A hospital robot's hub motor has a fixed axle that lies in an open-bottomed U seat in an aluminium block. Something must close the seat and stop the axle turning.

Datum: the axle's centre, x along the axle, z up.
- Axle: 16 mm diameter, with a flat 6.5 mm below centre, 35 mm long and 9.3 mm wide. At the flat's outer end, a shoulder of 22 mm diameter lies against the block's side.
- Block: underside 6 mm below centre, 35 mm along x by 42 mm across. Four M5 threads, 15 mm deep, at x ±10, y ±14.5.
- Torque: 12 N m peak, both ways, with no play.
- The floor pushes the wheel up with at most 140 N, 45 mm outboard of the block's middle, so the axle's inner end tips downwards. The motor weighs 2.4 kg.
- Room: 23 mm below the flat, screw heads included.
- Indoors, near wet floors. The motor must come out downwards.
- 400 a year.

The flat is only 9.3 mm wide, so 12 N m becomes 12,000 / 4.6 = 2,600 N at its edge. The four screws must together press harder than that, or the axle rocks. I plan on 1.5 kN each, 6 kN in all. The overhung wheel adds only about 110 N at the inner end.

That clamp bends the piece between screw rows 29 mm apart. In S235, 8 mm thick and 34 mm wide, the stress is about 100 MPa. At 4 mm it would be four times that, past yield. The usual 5.5 N m on an M5 screw would do nearly the same to the 8 mm plate, so these screws get 1.5 N m, which gives the 1.5 kN.

The flat stands 0.5 mm proud of the block's underside, so a plain flat plate bears on the axle and never on the block. The outline is 34 × 42 mm with 3 mm corners, and four 5.5 mm holes pass the screws. It follows the block across the axle, but not along it: at the block's 35 mm its outer edge would have no gap to the axle's shoulder, which reaches 4.5 mm below the flat, so a plate cut slightly wide would foul it. The 34 mm leaves 0.5 mm at each end, of which the play in the screw holes can take 0.25 mm. It is laser cut, with the holes drilled in a jig, then tumbled and zinc plated against damp.

The model, in OpenSCAD:

```openscad
// Axle plate. Bears on the axle's flat and takes the motor's torque.
//
// z = 0 is its underside, 14.5 mm below the axle's centre; its top meets the flat.

$fn = 96;

CLEAR_5 = 5.5;  // clearance hole for M5

SLIDER_W = 35;
BOSS_L = 42;
AXLE_SCREWS = four(10, 14.5);
AXLE_PLATE_T = 8;
AXLE_PLATE_GAP = 0.5;  // at each end, so that the plate clears the axle's shoulder
CORNER_R = 3;

function pair(x, y) = [[-x, y], [x, y]];
function four(x, y) = concat(pair(x, -y), pair(x, y));

// Round holes, to be cut from a sketch.
module holes(points, d) {
    for (p = points)
        translate(p) circle(d = d);
}

linear_extrude(AXLE_PLATE_T)
    difference() {
        offset(r = CORNER_R) offset(delta = -CORNER_R)
            square([SLIDER_W - 2 * AXLE_PLATE_GAP, BOSS_L], center = true);
        holes(AXLE_SCREWS, CLEAR_5);
    }
```
